A robot's cable conduit loops over the elbow and has to be held on top of the casting, just before it enters a hood. The only free fixing is on the casting's side: two M6 threads in an upright face, 34 mm apart on a level line; the rear one is the datum. The conduit is 50 mm in diameter and runs level, fore and aft, with its axis 132 mm above the datum and 48 mm inward from that face. It is to be held between 12 and 36 mm ahead of the datum. The casting's top is 101 mm above the datum. A seat for a valve must stay free on the side face, from 18 mm behind to 48 mm ahead and from 31 to 85 mm up. The loop pulls with up to 50 N in any direction as the elbow moves. Yearly need: 300.

Between the casting's top at 101 mm and the conduit's underside at 107 mm there are 6 mm, which sets the thickness: 4.76 mm S235 leaves just over 1 mm underneath.

The shape goes round the valve seat. A foot 100 × 50 mm takes the two screws. From its front end a leg 34 mm wide climbs past the seat with 2 mm to spare, and one bend with a 6 mm inside radius turns it over the casting's top. There an arm 82 mm long and 34 mm wide runs back under the conduit, with room for two ties 24 mm apart. Laser cutting gives this outline in one flat blank.

The leg is weakest where it leaves the foot. A sideways 50 N at the conduit's axis, 107 mm higher, gives 50 × 107 / 128 = 42 MPa, far below yield. Edges are deburred for the conduit's sake before powder coating.

CAD program (FreeCAD, mm):

```python
"""Conduit bracket, placed as on the robot's elbow: x forward, y inward, z up. The datum, the rear screw, is at x = 18, z = 142, on the casting's face y = -103."""

import FreeCAD as App
import Part
from FreeCAD import Vector

CLEAR = {3: 3.4, 4: 4.5, 5: 5.5, 6: 6.6, 8: 9, 10: 11, 12: 13.5}
BRACKET_T = 4.76
ELBOW_SIDE = -103
ANGLE, ANGLE_AT, ANGLE_LEG, ANGLE_TOP, ANGLE_SCREWS = (100, 50), (52, 142), 34, 249, [(18, 142), (52, 142)]  # conduit bracket
ANGLE_REACH, ANGLE_ARM = 70, 82  # its top leg, and the arm that the conduit is tied to


def fillet_at(shape, point, radius):
    """Fillet the edge whose middle is at point."""
    edges = [e for e in shape.Edges if e.CenterOfMass.distanceToPoint(point) < 0.001]
    return shape.makeFillet(radius, edges)


BRACKET_BEND = 6
BRACKET_LINE = [(ELBOW_SIDE - BRACKET_T + reach, z) for reach, z in ((ANGLE_REACH, ANGLE_TOP), (0, ANGLE_TOP), (0, ANGLE_AT[1]))]

(long, high), (x, z) = ANGLE, ANGLE_AT
front, y = x + long / 2, ELBOW_SIDE - BRACKET_T

# A bent sheet: BRACKET_LINE is its outer face seen along the bend
under = ANGLE_TOP - BRACKET_T
inner = [(ELBOW_SIDE, z), (ELBOW_SIDE, under), (y + ANGLE_REACH, under)]
points = [Vector(front - ANGLE_LEG, v, w) for v, w in BRACKET_LINE + inner]
sheet = Part.Face(Part.makePolygon(points + points[:1])).extrude(Vector(ANGLE_LEG, 0, 0))
middle = front - ANGLE_LEG / 2
sheet = fillet_at(sheet, Vector(middle, y, ANGLE_TOP), BRACKET_BEND + BRACKET_T)
sheet = fillet_at(sheet, Vector(middle, ELBOW_SIDE, under), BRACKET_BEND)

# Screwed plate, its corner below the bent leg left square
plate = Part.makeBox(long, BRACKET_T, high, Vector(x - long / 2, y, z - high / 2))
corners = [
    e for e in plate.Edges
    if e.BoundBox.YLength > BRACKET_T / 2
    and not (e.CenterOfMass.x > x and e.CenterOfMass.z > z)
]
plate = plate.makeFillet(4, corners)

arm = Part.makeBox(ANGLE_ARM, ANGLE_LEG, BRACKET_T, Vector(front - ANGLE_ARM, y + ANGLE_REACH - ANGLE_LEG, under))

bracket = sheet.multiFuse([plate, arm]).removeSplitter()
for u, w in ANGLE_SCREWS:
    bracket = bracket.cut(Part.makeCylinder(CLEAR[6] / 2, 20, Vector(u, y - 10, w), Vector(0, 1, 0)))

result = bracket
Part.show(result)
```
